- Output shaft of the worm gearbox in a robot's wrist. It carries the worm wheel and drives a fork at both ends.
- Datum: the wheel's middle plane, z along the shaft.
- Wheel: 14 mm wide, 33 mm bore; on a 44 mm circle, six holes for M4 and two for 4 mm pins.
- Bearings 30 × 42 × 7: inner faces at z = ±17.
- Code ring: 52 mm bore, 6 mm wide, from z = -16 to -10.
- Fork hubs: seat at z = ±35, each with a 10 mm spigot 3 mm long and six M4 screws on a 21 mm circle.
- The gear chamber is 67 mm across.
- Peak torque: 80 N m from the wheel, half to each end. Runs in grease. 60 a year.

Torque enters in the middle and leaves at both ends, so I make the shaft in one piece with a flange for the wheel. It is turned from 7075 from both ends, and the holes are drilled in a jig.

The flange is 52 mm across, which is also the code ring's bore, and runs from z = -16 to -7. That gives the ring its full width and leaves 9 mm of thread, of which the M4 × 20 screws, through the 14 mm wheel, use 6 mm, one and a half diameters. The wheel slides over a 33 mm seat against it. At peak each of its screws sees 80 / 0.022 / 6 = 606 N, and two pins back up the friction.

At z = ±17 the seat drops to 30 mm, and these steps stop the bearings. A 10 mm bore runs right through and centres both hubs. Even if one end took all 80 N m, the shear would be only 15 MPa. The end threads are 8 mm deep, two diameters.

CAD program (FreeCAD, mm):

```python
"""Small output shaft."""

import math
import FreeCAD as App
import Part
from FreeCAD import Vector

FORK = 35
BOX_BEARING = 17
FLANGE_BACK = -16
PITCH = {4: 0.7}
BEARINGS = {"6806": (30, 42, 7)}
Z = Vector(0, 0, 1)

bearing = "6806"
pilot = 33
flange = 52
wheel_screws = (4, 44)  # thread, circle
end_screws = (4, 21)
bore = 10
wheel_dowels = 2


def circle_of(pcd, count, start=0, z=0):
    angles = [math.radians(start + 360 * k / count) for k in range(count)]
    return [Vector(pcd / 2 * math.cos(a), pcd / 2 * math.sin(a), z) for a in angles]


def chamfered(corners):
    """A half section (r, z); a third number chamfers that corner."""
    points = []
    for before, (r, z, *c), after in zip(corners[-1:] + corners[:-1], corners, corners[1:] + corners[:1]):
        p = Vector(r, 0, z)
        if c:
            points += [p + (Vector(q[0], 0, q[1]) - p).normalize() * c[0] for q in (before, after)]
        else:
            points.append(p)
    return points


def turned(*corners):
    points = chamfered(list(corners))
    return Part.Face(Part.makePolygon(points + points[:1])).revolve(Vector(0, 0, 0), Z, 360)


def drill(places, d, depth, way=-Z):
    return [Part.makeCylinder(d / 2, depth, p, way) for p in places]


def tap(places, d, depth, way=-Z, through=False):
    """A thread, plain at its major diameter; a blind one is drilled three pitches deeper."""
    holes = drill(places, d, depth, way)
    if not through:
        pitch = PITCH[d]
        core = round(d - pitch + 0.01, 1)
        holes += drill(places, core, depth + 3 * pitch, way)
    return holes


r, seat, face, (thread, pcd) = BEARINGS[bearing][0] / 2, pilot / 2 - 0.01, 14 / 2, end_screws

part = turned((bore / 2, -FORK, 0.5), (r, -FORK, 0.5), (r, -BOX_BEARING), (seat, -BOX_BEARING), (seat, FLANGE_BACK),
              (flange / 2, FLANGE_BACK, 0.5), (flange / 2, -face, 0.3), (seat, -face), (seat, BOX_BEARING, 0.3),
              (r, BOX_BEARING), (r, FORK, 0.5), (bore / 2, FORK, 0.5))

holes = tap(circle_of(wheel_screws[1], 6, 30, -face), wheel_screws[0], -face - FLANGE_BACK, through=True)
holes += drill(circle_of(wheel_screws[1], wheel_dowels, 0, -face), wheel_screws[0], -face - FLANGE_BACK)
holes += tap(circle_of(pcd, 6, 30, FORK), thread, 4 * thread - 8)
holes += tap(circle_of(pcd, 6, 30, -FORK), thread, 4 * thread - 8, way=Z)

result = part.cut(holes)
Part.show(result)
```
